Inside a robot's two-stage drive gearbox, one short shaft carries the large gear of the first stage and the small gear of the second. Design that shaft; two are needed a year.

Distances are along the axis from the bearing plate's inner face.
- Bearings, both 9.525 bore: one from −5.56 to 1.59, the other from 27.01 to 34.16. The second sits in a blind pocket with 1 mm behind it.
- Small gear with its boss: from 1.69 to 15.89, tooth load centred at 8.0.
- Large gear with its boss: from 15.89 to 26.91.
- Both gears have hexagonal bores, 9.625 across flats, and slide on by hand.

With both motors stalled the shaft passes 17.3 N m from one gear to the other, and the small gear's teeth push sideways with 1,455 N. It runs greased, at up to about 1,490 rpm.

The gears' bores call for a hexagon, and 9.525 mm hex bar fits them with 0.1 mm play, so no key or flat has to be milled. The bar is sawn, and a 9.515 mm journal is turned on each end, 0.01 under the bearing's bore. The journals are practically as thick as the bar is across its flats. Only the corners are turned away, and what is left of them forms the shoulders that keep the shaft between its bearings. The shaft is 39.7 mm long and ends flush with both bearings.

Counting only the hexagon's inscribed circle, 17.3 N m gives 102 MPa of shear. The 1,455 N side push bends the shaft by about 10.1 N m between bearings 32.6 mm apart, or 119 MPa. Together that is about 210 MPa at stall, which C45 carries without hardening. The ends have 0.4 mm chamfers to start the bearings.

The model, in CadQuery:

```python
"""Cluster shaft."""

import math

import cadquery as cq

IN = 25.4
POCKET_BEARING = (3 / 8 * IN, 7 / 8 * IN, 9 / 32 * IN, 14, 0)  # R6ZZ
CLUSTER_BEARING = (3 / 8 * IN, 7 / 8 * IN, 9 / 32 * IN, 14, 24.6)  # FR6ZZ
BEARING_FLANGE_T = IN / 16
SMALL_HEX = 3 / 8 * IN
JOURNAL_D = 3 / 8 * IN - 0.01
GEAR_W = 3 / 8 * IN
WIDE_GEAR_W = IN / 2
GEAR_BOSS_H = 1.5
GEAR_BREAK = 0.4
GEAR_START = BEARING_FLANGE_T + 0.1
STAGE_ONE = GEAR_START + GEAR_BOSS_H + WIDE_GEAR_W  # where the first stage's teeth begin
POCKET_START = STAGE_ONE + GEAR_W + GEAR_BOSS_H + 0.1


def hexagon(across_flats):
    """The corners of a hexagon, the first on +x."""
    radius = across_flats / 2 / math.cos(math.pi / 6)
    return [(radius * math.cos(i * math.pi / 3), radius * math.sin(i * math.pi / 3)) for i in range(6)]


CLUSTER_TURNED = [(JOURNAL_D, BEARING_FLANGE_T - CLUSTER_BEARING[2], GEAR_START), (JOURNAL_D, POCKET_START - 0.1, POCKET_START + POCKET_BEARING[2])]

hex_start = CLUSTER_TURNED[0][2]
hex_end = CLUSTER_TURNED[-1][1]

shaft = (
    cq.Workplane("XY", origin=(0, 0, hex_start))
    .polyline(hexagon(SMALL_HEX))
    .close()
    .extrude(hex_end - hex_start)
)
for d, start, end in CLUSTER_TURNED:
    shaft = shaft.union(cq.Workplane("XY", origin=(0, 0, start)).circle(d / 2).extrude(end - start))

result = shaft.faces("<Z or >Z").edges().chamfer(GEAR_BREAK)
```
